- Rear half of a small camera's housing, which tilts 90° under a quadcopter's nose, from level to straight down.
- Datum: middle of the tilt axis; x along it, y aft, z up with the camera level.
- Front half: meets this part at y 0; 28.4 x 14.6 mm outside, 2.7 mm corners. It carries 4 mm pivots at both ends and a post for a 1.4 x 5 mm screw at x 8, z 0.
- Sensor: 8 x 8 mm, centred at x −6.8, back face at y −4.4; glued to the front half, and must be kept against it. Its flat cable, 6 mm wide, leaves aft at z 2.2.
- Tilt gear: tenon 2.5 x 2.9 mm, x 1 to 3.5, reaching in to y 4.8; up to 0.02 N m.
- Fixed body: wall at y 7.7, ceiling at z 8.5, with a window through both from x −10.3 to 4.1 for the gear and the cable; side bosses at x ±14.4.
- 100,000 a year.

As the camera looks down, its back rolls up past the wall and ceiling. A half cylinder about the tilt axis keeps the same gap all the way: at 7.3 mm radius it clears the wall by 0.4 mm and the ceiling by 1.2 mm.

It is an ABS moulding with 1.05 mm walls, drawn straight aft. Ends square to the axis would have no draft over 4.6 mm of the draw and would scuff, so both faces of each end lean inward by 0.6°, which takes 0.05 mm. One screw closes the housing. Its head sits deep in a sunk post, on 1.2 mm of plastic, so nothing stands out of the cylinder.

Glue holds the sensor. Behind it a finger 3 mm wide reaches forward to its back, touching without pressure, and stops it if the glue lets go. It stands at z −2, below the cable, which leaves by its own slot. A second slot, 2.6 x 3 mm, takes the gear's tenon, which is glued. Notches of 4.1 mm clear the pivots.

The model, in CadQuery:

```python
"""Camera back."""

import math
import cadquery as cq

WALL = 1.0
HULL = 1.05
RIB_DRAFT = 0.6
RIB = 1.2
CLEAR = 0.3  # a screw's clearance hole over its thread
SMALL_SCREW = 1.4
CAMERA_R = 7.3
CAMERA_FRONT = 10.8
CAMERA_W = 28.4
CAMERA_CORNER = 2.7
EYE_X = -6.8
TRUNNION_D = 4
CAMERA_SCREW_X = 8
TILT_GEAR_X = 1
TILT_GEAR_W = 2.5
SENSOR_T = 3
BARREL_L = 3.2


def tan(a):
    return math.tan(math.radians(a))


def peg(x, d, root, tip, draft=RIB_DRAFT):
    """A drafted boss or core pin along Y, d across at its tip."""
    length = abs(tip - root)
    return cq.Workplane(obj=cq.Solid.makeCone(
        d / 2 + length * tan(draft), d / 2, length,
        cq.Vector(x, root, 0), cq.Vector(0, tip - root, 0)))


SENSOR_Y = -CAMERA_FRONT + 0.2 + BARREL_L
TENON = 3  # height of the slot for the tilt gear's tenon


def camera_back_skin(inset=0.0):
    r, half, corner = CAMERA_R - inset, CAMERA_W / 2 - inset, CAMERA_CORNER - inset
    skin = (
        cq.Workplane("XZ")
        .moveTo(-half, 0)
        .lineTo(-half, r - corner)
        .tangentArcPoint((corner, corner))
        .lineTo(half - corner, r)
        .tangentArcPoint((corner, -corner))
        .lineTo(half, 0)
        .close()
        .revolve(360, (0, 0, 0), (1, 0, 0))
    )
    # The flat ends lean inward for the draw, from 0.02 inside the front half's, so that the cut takes the whole flat
    low, high = -inset, r + 1
    x_low, x_high = (half - 0.02 - y * tan(RIB_DRAFT) for y in (low, high))
    keep = (
        cq.Workplane("XY")
        .polyline([(-x_low, low), (x_low, low), (x_high, high), (-x_high, high)])
        .close()
        .extrude(r + 1, both=True)
    )
    return skin.intersect(keep)


room = camera_back_skin(HULL).cut(peg(CAMERA_SCREW_X, 3 + 1.9 * WALL, CAMERA_R, 0))
back = camera_back_skin().cut(room)

# A finger that reaches forward to the sensor's back
finger_root = CAMERA_R - 0.7 - 0.1
finger_l = finger_root - (SENSOR_Y + SENSOR_T)
spread = 2 * finger_l * tan(RIB_DRAFT)
finger = (
    cq.Workplane("XZ", origin=(EYE_X, finger_root, -2))
    .rect(3 + spread, RIB + spread)
    .workplane(offset=finger_l)
    .rect(3, RIB)
    .loft(ruled=True)
)
back = back.union(finger)

# Trunnion notches
notch_x = CAMERA_W / 2 - WALL - 0.2
notch = (
    cq.Workplane("YZ", origin=(notch_x, 0, 0))
    .circle((TRUNNION_D + 0.1) / 2)
    .extrude(CAMERA_W - notch_x)
)
back = back.cut(notch).cut(notch.mirror("YZ"))

# The screw's counterbore and clearance hole
back = back.cut(peg(CAMERA_SCREW_X, 3, CAMERA_R + 1, 1.2))
back = back.cut(
    cq.Workplane("XZ", origin=(CAMERA_SCREW_X, 2, 0))
    .circle((SMALL_SCREW + CLEAR) / 2)
    .extrude(3)
)

# The slots in the back wall
back = back.cut(
    cq.Workplane("XY", origin=(TILT_GEAR_X + TILT_GEAR_W / 2, CAMERA_R - 2, 0))
    .box(TILT_GEAR_W + 0.1, 3, TENON, centered=(True, False, True))
)
back = back.cut(
    cq.Workplane("XY", origin=(EYE_X, CAMERA_R - 3, 2.2))
    .box(6.5, 4, 1.2, centered=(True, False, True))
)

result = back
```
